- Closes the service opening on the outer corner of a robot's upper arm, flush with the painted casting; people touch it.
- Datum: crossing of the link's axes; Ø150 leg along +X, Ø128 leg along +Z.
- Skin to continue: in the XZ plane, within 0.2 mm under the cover, a superellipse, exponent 2.25, about (76, 87), half axes 139.2 and 161.4; its width blends from 150 to 128.
- Flat seat: centre (−22.4, 0, 11.6), outward normal (−0.875, 0, −0.485). Pocket 140.8 × 100.8 mm, end radius 39.4, flanks 88.6.
- M3 threads in the seat, from its centre: (25, ±38.5) and (−62.5, 0), first number toward the Ø128 leg.
- A foam seal, 3.2 mm wide, lies along the rim and works at 1.35 mm height.
- IP54, removed for service. 600 a year.

The outside must carry on a double-curved skin, so I mould it; bent sheet cannot follow that shape. PC-ABS is tough enough for knocks.

The outline is 140 × 100 mm, which leaves 0.4 mm all round in the pocket. Dome and rim are 2.2 mm thick, and the sides have 1° of draft along the seat's normal, so the mould opens straight. Inside corners are rounded 1.2 mm under the dome and 1.5 mm beside the screw lugs.

A screw that pulled against foam would bend the rim. Each lug therefore has a foot 1.35 mm high that stands on the casting, inside the seal. The screw clamps solid plastic and the foam gets its set height. The heads sit 3.55 mm above the casting, at the bottom of deep recesses that are 6.2 mm wide there and widen outward, so nothing stands out of the skin.

CAD program (CadQuery, mm):

```python
"""Arm cover, drawn in its seat's frame: origin at the seat's centre, z outward along the seat's normal, x toward the 128 mm leg."""

import math
import cadquery as cq

UPPER_ARM_LENGTH = 450
J2_SEAM = 121  # sideways from J1, toward the upper arm
UPPER_ARM_SIDE = 205
ELBOW_SEAM = 62  # below J3
ELBOW_GAP = 0.6
SEAM_GAP = 1  # between two links that turn on each other
LEG_A = ((76, 150), (UPPER_ARM_SIDE - J2_SEAM - SEAM_GAP, 150))
LEG_B = ((87, 128), (180, 114), (290, 106), (350, 104), (UPPER_ARM_LENGTH - ELBOW_SEAM - ELBOW_GAP, 104))
THROAT, FULL = 12, 2.3
BEND_STEPS = 12
TILT, SEAT, SHIFT = 29, 14, 21
LENGTH, WIDTH = 140, 100
SCREWS = ((25, 38.5), (25, -38.5), (-62.5, 0))
COVER_WALL = 2.2
COVER_DRAFT = 1
COVER_ROOT, LUG_ROOT = 1.2, 1.5  # radii inside a cover: under its dome, and between its rim and the screws' lugs
LUG_D = 9
GASKET_FITTED, GASKET_WIDTH = 1.35, 3.2  # closed-cell EPDM foam, self-adhesive, squeezed by a third
COVER_GRIP, COVER_RECESS = 2.2, 6.2  # under a cover screw's head; the recess round it
CLEARANCE = 3.4


def diameter_at(leg, s):
    """A leg's diameter at the distance s from the corner."""
    for (s0, d0), (s1, d1) in zip(leg, leg[1:]):
        if s < s1:
            return d0 + (d1 - d0) * max(s - s0, 0) / (s1 - s0)
    return leg[-1][1]


def bend_rows(wall):
    """Sections of a link, wall inside its skin: (inner x, inner z, outer x, outer z, half width).
    They stand square in the legs, fan out round the throat, and run on past both mouths."""
    ra, rb = LEG_A[0][1] / 2, LEG_B[0][1] / 2
    cx, cz = rb + THROAT, ra + THROAT
    step, rows = (cx + rb) * 1.7 / BEND_STEPS, []
    for k in range(math.ceil((LEG_A[-1][0] - cx) / step) + 2, 0, -1):
        x = cx + k * step
        r = diameter_at(LEG_A, x) / 2 - wall
        rows.append((x, r, x, -r, r))
    for k in range(BEND_STEPS + 1):
        sin, cos = math.sin(k * math.pi / 2 / BEND_STEPS), abs(math.cos(k * math.pi / 2 / BEND_STEPS))
        swell = (sin ** FULL + cos ** FULL) ** (-1 / FULL)
        rows.append((cx - (THROAT + wall) * sin, cz - (THROAT + wall) * cos,
                     cx - (cx + rb - wall) * swell * sin, cz - (cz + ra - wall) * swell * cos, ra * cos ** 2 + rb * sin ** 2 - wall))
    for k in range(1, math.ceil((LEG_B[-1][0] - cz) / step) + 3):
        z = cz + k * step
        r = diameter_at(LEG_B, z) / 2 - wall
        rows.append((r, z, -r, z, r))
    for _ in range(2):  # blend each row with its neighbours, so that legs, tapers and throat flow into each other
        rows = [rows[0], *(tuple((p + 2 * q + r) / 4 for p, q, r in zip(*three)) for three in zip(rows, rows[1:], rows[2:])), rows[-1]]
    return rows


def bend_section(xi, zi, xo, zo, half):
    """The ellipse of one row, as three splines; the second spans the outer side."""
    middle = cq.Vector((xi + xo) / 2, 0, (zi + zo) / 2)
    inward = cq.Vector((xi - xo) / 2, 0, (zi - zo) / 2)
    side = cq.Vector(0, half, 0)
    thirds = []
    for first, last in ((0, 120), (120, 240), (240, 360)):
        turns = [math.radians(angle) for angle in range(first, last + 1, 15)]
        points = [middle + inward * math.cos(t) + side * math.sin(t) for t in turns]
        ways = [side * math.cos(t) - inward * math.sin(t) for t in (turns[0], turns[-1])]
        thirds.append(cq.Edge.makeSpline(points, tangents=ways, parameters=turns, scale=False))
    return cq.Wire.assembleEdges(thirds)


def seat_plane():
    """A cover's own frame: on its seat, z outward, x along the oval toward leg b."""
    sin, cos = math.sin(math.radians(TILT)), math.cos(math.radians(TILT))
    along, out = cq.Vector(-sin, 0, cos), cq.Vector(-cos, 0, -sin)
    return cq.Plane(origin=out * SEAT + along * SHIFT, xDir=along, normal=out)


def bend(wall=0.0):
    """The solid inside a link's skin, or inside a wall of it, in the cover's frame."""
    solid = cq.Solid.makeLoft([bend_section(*row) for row in bend_rows(wall)])
    return solid.moved(cq.Location(seat_plane()).inverse)


def oval(grow, z):
    """The cover's outline, grown all round, at the height z."""
    a, b = LENGTH / 2, WIDTH / 2
    end = round(1.08 * b * b / a)
    flank = (a * a + b * b - 2 * a * end) / (2 * (b - end))
    reach = (end + grow) / math.hypot(a - end, flank - b)
    x, y = a - end + (a - end) * reach, (flank - b) * reach
    a, b = a + grow, b + grow
    return (
        cq.Workplane("XY", origin=(0, 0, z))
        .moveTo(x, -y)
        .threePointArc((a, 0), (x, y))
        .threePointArc((0, b), (-x, y))
        .threePointArc((-a, 0), (-x, -y))
        .threePointArc((0, -b), (x, -y))
        .close()
    )


def lug(x, y, d, z):
    """The eye round a cover's screw, joined to the rim."""
    outward = math.atan2(y / WIDTH ** 2, x / LENGTH ** 2)
    plane = cq.Plane(origin=(x, y, z), xDir=(math.cos(outward), math.sin(outward), 0), normal=(0, 0, 1))
    return (
        cq.Workplane(plane)
        .moveTo(d, -d / 2)
        .lineTo(d, d / 2)
        .lineTo(0, d / 2)
        .threePointArc((-d / 2, 0), (0, -d / 2))
        .close()
    )


def cover_dome():
    """The skin inside a cover's oval, with its screw recesses and holes."""
    dome = oval(0, GASKET_FITTED).extrude(45, taper=COVER_DRAFT).intersect(bend())
    head = GASKET_FITTED + COVER_GRIP
    recess = (
        cq.Workplane("XZ")
        .polyline([(0, 0), (CLEARANCE / 2, 0), (CLEARANCE / 2, head), (COVER_RECESS / 2, head),
                   (COVER_RECESS / 2 + 0.7, head + 40), (0, head + 40)])
        .close()
        .revolve(360, (0, 0), (0, 1))
    )
    for x, y in SCREWS:
        dome = dome.cut(recess.translate((x, y, 0)))
    return dome


def joins_rim(edge):
    """Whether an upright edge lies where a lug's flank meets the rim."""
    c = edge.Center()
    upright = abs(edge.tangentAt(0.5).z) > 0.98
    return upright and any(0.6 * LUG_D < math.hypot(c.x - x, c.y - y) < LUG_D for x, y in SCREWS)


def cover_hollow(below=10):
    """The room under the dome, with its corners rounded. It runs on below the rim."""
    z, lean = GASKET_FITTED - below, below * math.tan(math.radians(COVER_DRAFT))
    hollow = oval(lean - COVER_WALL, z).extrude(45, taper=COVER_DRAFT).intersect(bend(COVER_WALL))
    for x, y in SCREWS:
        hollow = hollow.cut(lug(x, y, LUG_D - 2 * lean, z).extrude(45, taper=-COVER_DRAFT))
    hollow = hollow.edges().filter(joins_rim).fillet(LUG_ROOT)
    return hollow.faces(">Z").edges().fillet(COVER_ROOT)


def cover_feet():
    """They stand on the casting inside the gasket, so that the screws clamp solid plastic; each head seals on its flat seat."""
    inside = oval(-GASKET_WIDTH - 0.3, 0).extrude(GASKET_FITTED)
    feet = []
    for x, y in SCREWS:
        bore = cq.Workplane("XY", origin=(x, y, -1)).circle(CLEARANCE / 2).extrude(GASKET_FITTED + 2)
        feet.append(lug(x, y, LUG_D - 0.6, 0).extrude(GASKET_FITTED).intersect(inside).cut(bore))
    return feet


result = cover_dome().cut(cover_hollow())
for foot in cover_feet():
    result = result.union(foot)
```
